- This is the stationary inner ring of a crossed roller bearing that carries a robot joint's output. Datum: its front face.
- Rollers: 44, each 3.5 x 3.4, alternately crossed at 45° on a 70 mm circle, 3.25 mm behind the datum. The outer ring's bore beside the track is 71.
- Toothed ring in front: seats on the datum face, with a 48.994 spigot 1.5 mm long.
- Screws from the front: sixteen M2.5 on a 56 circle, at 0°, 30° and every 45° from each, reaching 3.4 mm in; the host's eight M3 on 55.4, every 45° from 15°.
- A 2.5 x 6 dowel at 37.5° on the 56 circle stands 2 mm proud and sets the angle.
- Behind lies a closed grease room; a thin diaphragm begins 10 mm behind the datum.
- Loads: 90 N m tilting, up to 331 N on one roller; 95 N m torque.
- Yearly need: 6,000.

The track must be hard while the 24 threads stay tough. 100Cr6, forged and turned, then induction hardened along the track only and ground, gives both.

The ring is 6.5 mm thick, with the 90° groove at mid height. Its 69 mm outside diameter leaves a 1 mm gap to the outer ring. A relief 0.8 mm wide at the groove's root lets the grinding wheel run out and holds grease.

All holes are blind, because a through hole would open the grease room. Threads are 4.5 mm deep in holes drilled 5.3 mm deep, and about 0.75 mm of steel remains beyond the drill point. The threads stay 3.2 mm from the groove, clear of the hardened zone.

The bore is ground to 49 mm for the toothed ring's spigot. The dowel hole is 0.01 mm under size for a press fit, so the dowel stays in this ring.

The part in CadQuery (millimetres):

```python
"""Inner ring."""

from math import cos, radians, sin, sqrt, tan
import cadquery as cq

EDGE = 0.3
PRESS = 0.01
DRILL_POINT = 140
TRACK_D, TRACK_GAP, INNER_W = 70, 1, 6.5
INNER_THREAD, INNER_DEPTH = 4.5, 5.3  # blind, so that no hole opens the grease room
ROLLER_D = 3.5
TRACK_HALF = ROLLER_D / sqrt(2)
INNER_LAND = TRACK_D - TRACK_GAP
RELIEF_W, RELIEF_DEPTH = 0.8, 0.1  # grinding relief and grease channel at the root of each groove
PILOT_D = 49
SCREW_CIRCLE = 56
SCREW_M = 2.5
MOUNT_CIRCLE = 55.4
MOUNTS = 8
MOUNT_M = 3  # the host's screws reach through into the inner ring
DOWEL_D = 2.5
DOWEL_ANGLE = 37.5
DOWEL_HOLE = DOWEL_D - PRESS
HOLE_PITCH = 360 / (3 * MOUNTS)
MOUNT_ANGLES = [HOLE_PITCH * k for k in range(3 * MOUNTS) if k % 3 == 1]
SCREW_ANGLES = [HOLE_PITCH * k for k in range(3 * MOUNTS) if k % 3 != 1]
PITCHES = {2.5: 0.45, 3: 0.5, 4: 0.7}  # ISO 261 coarse


def polar(r, angle):
    return r * cos(radians(angle)), r * sin(radians(angle))


def on_circle(d, angles):
    return [polar(d / 2, a) for a in angles]


DOWEL_PLACE = polar(SCREW_CIRCLE / 2, DOWEL_ANGLE)
SCREW_PLACES = on_circle(SCREW_CIRCLE, SCREW_ANGLES)
MOUNT_PLACES = on_circle(MOUNT_CIRCLE, MOUNT_ANGLES)


def point_length(d):
    return d / 2 / tan(radians(DRILL_POINT / 2))


def blind_holes(places, d, depth):
    """Drilled holes down from the top face, with the drill's point."""
    drill = (
        cq.Workplane("XZ")
        .polyline([(0, 0), (d / 2, 0), (d / 2, -depth), (0, -depth - point_length(d))])
        .close()
        .revolve(360, (0, 0, 0), (0, 1, 0))
        .val()
    )
    return cq.Workplane("XY").pushPoints(places).eachpoint(lambda loc: drill.moved(loc))


def roller_groove(z, side, relief=RELIEF_W):
    """The 90 degree track, with the relief of the outer (side 1) or inner ring (-1)."""
    r = TRACK_D / 2
    track = (
        cq.Workplane("XZ")
        .polyline([(r - TRACK_HALF, z), (r, z - TRACK_HALF), (r + TRACK_HALF, z), (r, z + TRACK_HALF)])
        .close()
        .revolve(360, (0, 0, 0), (0, 1, 0))
    )
    channel = (
        cq.Workplane("XZ")
        .moveTo(r + side * RELIEF_DEPTH, z)
        .rect(2 * TRACK_HALF, relief)
        .revolve(360, (0, 0, 0), (0, 1, 0))
    )
    return track.union(channel)


ring = (
    cq.Workplane("XY")
    .circle(INNER_LAND / 2)
    .circle(PILOT_D / 2)
    .extrude(-INNER_W)
    .edges("%CIRCLE")
    .chamfer(EDGE)
    .cut(roller_groove(-INNER_W / 2, -1))
)
for thread, places in ((SCREW_M, SCREW_PLACES), (MOUNT_M, MOUNT_PLACES)):
    ring = ring.cut(cq.Workplane("XY").pushPoints(places).circle(thread / 2).extrude(-INNER_THREAD))
    ring = ring.cut(blind_holes(places, thread - PITCHES[thread], INNER_DEPTH))
ring = ring.cut(blind_holes([DOWEL_PLACE], DOWEL_HOLE, INNER_DEPTH))

result = ring
```
